Design the body that joins two rails and a post of 30 x 30 mm slotted profile and caps the post's end. We need 200,000 a year.

Datum: underside centre, z up. The rails start at x=15 and y=-15, lower faces at z=0. The post stands on z=7.5, centred. Use the rails' bottom slots and the post's -x and +y slots.

Slots: mouth 8.2, lips 2.0 to 2.5 (nominal 2.2), 16.5 wide inside, narrowing at 45 degrees to a floor 9 deep. Reach at most 30 into any profile.

Six M5 x 8 set screws push on the slot floors, up to 3 kN each, on their centrelines: 26.5 and 37 from the datum along each rail, z=22 in the post.

Loads: 500 N pull on each profile, 500 N vertically between post and rails. Post square within 0.5 degrees. Indoors, to 60 °C. At most two side actions.

The screws set the material: 3 kN on about 5.5 mm of M5 thread is 69 MPa in shear, too much for a moulded plastic. Zinc die casting carries it and forms the tray and four legs in one piece.

Each leg is a T. Its 14.2 mm head laps the lips by about 3 mm, and its shoulders sit 2.25 mm from the outer face, so a profile with nominal lips clamps within 0.05 mm of flush. Other lips shift the post by up to 0.25 mm, so the uprights' necks are 7.6 mm wide, with 0.3 mm of play a side. The rail legs' necks can be 7.8 mm.

Slides form the uprights' shoulders without draft, which keeps the post square. Bevels of 2.3 mm on the heads follow the slots' 45-degree walls.

A 24 mm pocket lightens the base and leaves a 3 mm rim under the post and a closed 1.5 mm floor.

The model, in CadQuery:

```python
"""Body."""

from math import radians, tan
import cadquery as cq

BASE = 30
BASE_H = 7.5  # also the thickness of the legs
CORNER_R = 3
POCKET = 24
POCKET_R = 0.7  # rounded for the die
FLOOR = 1.5  # flat underneath
PAD = 11
PAD_AT = 5  # toward the rear corner, in x and y
PAD_NOTCH = 6  # square left open in the rear corner
PAD_H = 1
PAD_R = 1.5
PAD_DRAFT = 10
BOSS_D = 4.2
BOSS_AT = 3.3
BOSS_H = 0.6
SLOT_LIP = 2.2
NECK_W = 7.8  # sized to the slot's mouth
UPRIGHT_NECK_W = 7.6  # the post shifts across one neck as the other upright clamps it; takes lips of 2 to 2.5
HEAD_W = 14.2  # laps each lip by about 3
SHOULDER = SLOT_LIP + 0.05  # from the outer face, so that the profiles clamp flush with the base
BEVEL = 2.3
NECK_R = 1.2
LEAD_IN = 0.5  # under the tips of the flat legs
LEG_L = 27
UPRIGHT_L = 25.5
PARTING_Z = 3  # above the lead-ins, so that no flash lies on the shoulders
DRAFT = 0.5  # kept small where profiles bear; the clamping shoulders have none
LEG_DRAFT = 1.5
CORE_DRAFT = 2.5
EDGE_R = 0.4
MARK_DEPTH = 0.1  # seats of the ejector pins
LEG_MARK_D = 3.2
ROOT_MARK_AT = 21  # from the middle of the base
TIP_MARK_D = 2.2
TIP_MARK_AT = 4.6  # from the outer face
TIP_MARK_PITCH = 7.4
THREAD = 5
MOUTH_D = 6
LEG_HOLES_AT = (26.5, 37)  # from the middle of the base
UPRIGHT_HOLE_Z = 22
RIM = (BASE - POCKET) / 2
HEAD_H = BASE_H - SHOULDER
REACH = BASE / 2 + LEG_L
HEIGHT = BASE_H + UPRIGHT_L
NECK_LEAN = (UPRIGHT_HOLE_Z - PARTING_Z) * tan(radians(DRAFT))
# Each side has a flat leg and, opposite it, an upright
SIDES = [cq.Location((0, 0, 0), (0, 0, 0)), cq.Location((0, 0, 0), (0, 0, -90))]
LEG_SEATS = [side * cq.Location((x, 0, 0), (180, 0, 0)) for side in SIDES for x in LEG_HOLES_AT]
UPRIGHT_SEATS = [
    side * cq.Location((NECK_LEAN - BASE / 2, 0, UPRIGHT_HOLE_Z), (0, -90, 0)) for side in SIDES
]
SEATS = LEG_SEATS + UPRIGHT_SEATS
LEG_MOUTHS = [side * cq.Location((x, 0, BASE_H), (0, 0, 0)) for side in SIDES for x in LEG_HOLES_AT]


def rounded_square(side, radius):
    return cq.Sketch().rect(side, side).vertices().fillet(radius)


def flat_leg():
    """A T-section leg along +x, head up, rooted in the wall of the base."""
    length = LEG_L + RIM / 2
    middle = (REACH - length / 2, 0, PARTING_Z)
    neck = (
        cq.Workplane("XY", origin=middle)
        .rect(length, NECK_W)
        .extrude(-PARTING_Z, taper=LEG_DRAFT)
        .edges("|X and <Z")
        .fillet(NECK_R)
        .faces(">X")
        .edges("not >Z")
        .chamfer(LEAD_IN)
    )
    head = (
        cq.Workplane("XY", origin=middle)
        .rect(length, HEAD_W)
        .extrude(BASE_H - PARTING_Z, taper=LEG_DRAFT)
        .edges("|X and >Z")
        .chamfer(BEVEL)
        .edges()
        .filter(lambda edge: edge.Center().z > PARTING_Z + EDGE_R)
        .fillet(EDGE_R)
    )
    # Shoulders, chamfered where they meet the lips first
    shoulders = (
        cq.Workplane("XY", origin=middle)
        .rect(length, HEAD_W)
        .extrude(SHOULDER - PARTING_Z, taper=LEG_DRAFT)
        .edges("not #Z")
        .fillet(EDGE_R)
    )
    lead_in = (
        cq.Workplane("XZ", origin=(REACH, 0, SHOULDER))
        .polygon(4, 2 * LEAD_IN)
        .extrude(HEAD_W, both=True)
    )
    return head.union(shoulders).cut(lead_in).union(neck)


def upright():
    """A T-section leg on the -x side: the head stands on the floor, the neck is flush with the wall."""
    back = -BASE / 2
    shoulder = back + SHOULDER
    front = shoulder + HEAD_H
    # A slide forms neck and shoulders, so they run square to the rim from root to tip
    root_y = UPRIGHT_NECK_W / 2
    back_y = root_y - SHOULDER * tan(radians(LEG_DRAFT))
    lean = (HEIGHT - PARTING_Z) * tan(radians(DRAFT))
    neck = (
        cq.Workplane("XY")
        .polyline([(shoulder, -root_y), (shoulder, root_y), (back, back_y), (back, -back_y)])
        .close()
        .extrude(HEIGHT)
        .intersect(
            cq.Workplane("XZ")
            .polyline(
                [(shoulder, PARTING_Z), (shoulder, HEIGHT), (back + lean, HEIGHT), (back, PARTING_Z)]
            )
            .close()
            .extrude(UPRIGHT_NECK_W, both=True)
        )
    )
    # The head is drafted from the parting, then cut square at the shoulders
    side_y = HEAD_W / 2
    head = (
        cq.Workplane("XY", origin=(0, 0, FLOOR))
        .polyline(
            [
                (back, -side_y),
                (front - BEVEL, -side_y),
                (front, BEVEL - side_y),
                (front, side_y - BEVEL),
                (front - BEVEL, side_y),
                (back, side_y),
            ]
        )
        .close()
        .offset2D((PARTING_Z - FLOOR) * tan(radians(DRAFT)), "intersection")
        .extrude(HEIGHT - FLOOR, taper=DRAFT)
        .cut(
            cq.Workplane("YZ", origin=(shoulder, 0, 0))
            .rect(2 * HEAD_W, 3 * HEIGHT)
            .extrude(-BASE_H)
        )
    )

    # Edges are rounded, except in the two corners that the slot's lips enter
    def is_rounded(edge):
        center = edge.Center()
        in_corner = abs(center.x - shoulder) < 0.01 and abs(abs(center.y) - root_y) < 0.01
        return center.z > BASE_H and not in_corner

    marks = (
        cq.Workplane("XY", origin=(TIP_MARK_AT - BASE / 2, 0, HEIGHT))
        .pushPoints([(0, -TIP_MARK_PITCH / 2), (0, TIP_MARK_PITCH / 2)])
        .circle(TIP_MARK_D / 2)
        .extrude(-MARK_DEPTH)
    )
    return head.union(neck).edges().filter(is_rounded).fillet(EDGE_R).cut(marks)


def corner_pad():
    """The step that ties the uprights together, with its ejector boss."""
    notch = (
        cq.Workplane("XY", origin=(-POCKET / 2, POCKET / 2, FLOOR + PAD_H))
        .placeSketch(rounded_square(2 * PAD_NOTCH, POCKET_R))
        .extrude(-PAD_H, taper=PAD_DRAFT)
    )
    boss_at = (-BOSS_AT, BOSS_AT, FLOOR + PAD_H)
    boss = cq.Workplane("XY", origin=boss_at).circle(BOSS_D / 2).extrude(BOSS_H, taper=PAD_DRAFT)
    return (
        cq.Workplane("XY", origin=(-PAD_AT, PAD_AT, FLOOR))
        .placeSketch(rounded_square(PAD, PAD_R))
        .extrude(PAD_H, taper=PAD_DRAFT)
        .faces(">Z")
        .edges()
        .fillet(EDGE_R)
        .cut(notch)
        .union(boss)
        .edges(cq.selectors.NearestToPointSelector(boss_at))
        .fillet(EDGE_R)
    )


def is_blended(edge):
    """Whether an edge bounds the floor, or joins the pad to an upright."""
    box = edge.BoundingBox()
    if box.zmin < FLOOR - 0.1 or box.zmax > FLOOR + PAD_H + 0.1:
        return False
    head_front = BASE / 2 - BASE_H - 0.1
    return box.zmax < FLOOR + 0.1 or box.xmax < -head_front or box.ymin > head_front


def casting():
    """The body without its holes."""
    # Tray, drafted both ways from the parting
    plan = rounded_square(BASE, CORNER_R)
    lower = (
        cq.Workplane("XY", origin=(0, 0, PARTING_Z))
        .placeSketch(plan)
        .extrude(-PARTING_Z, taper=DRAFT)
    )
    upper = (
        cq.Workplane("XY", origin=(0, 0, PARTING_Z))
        .placeSketch(plan)
        .extrude(BASE_H - PARTING_Z, taper=DRAFT)
    )
    pocket = (
        cq.Workplane("XY", origin=(0, 0, BASE_H))
        .placeSketch(rounded_square(POCKET, POCKET_R))
        .extrude(FLOOR - BASE_H, taper=CORE_DRAFT)
    )
    body = lower.union(upper).faces("|Z").edges().fillet(EDGE_R).cut(pocket)
    # Legs and pad, blended into the floor
    legs = [flat_leg(), upright()]
    for side in SIDES:
        for leg in legs:
            body = body.union(cq.Workplane(obj=leg.val().moved(side)))
    body = body.union(corner_pad()).edges().filter(is_blended).fillet(EDGE_R)
    # Ejector marks on the flat legs
    marks_at = (ROOT_MARK_AT, sum(LEG_HOLES_AT) / 2)
    marks = (
        cq.Workplane("XY", origin=(0, 0, BASE_H))
        .pushPoints([(x, 0) for x in marks_at] + [(0, -x) for x in marks_at])
        .circle(LEG_MARK_D / 2)
        .extrude(-MARK_DEPTH)
    )
    return body.cut(marks)


# Six tapped holes, countersunk on the neck side; those in the flat legs on top as well
hole = (
    cq.Workplane("XZ")
    .polyline(
        [
            (0, -BASE_H),
            (THREAD / 2, -BASE_H),
            (THREAD / 2, (THREAD - MOUTH_D) / 2),
            (MOUTH_D / 2, 0),
            (MOUTH_D / 2, BASE_H),
            (0, BASE_H),
        ]
    )
    .close()
    .revolve(360, (0, 0), (0, 1))
)
body = casting()
for seat in SEATS + LEG_MOUTHS:
    body = body.cut(cq.Workplane(obj=hole.val().moved(seat)))

result = body
```
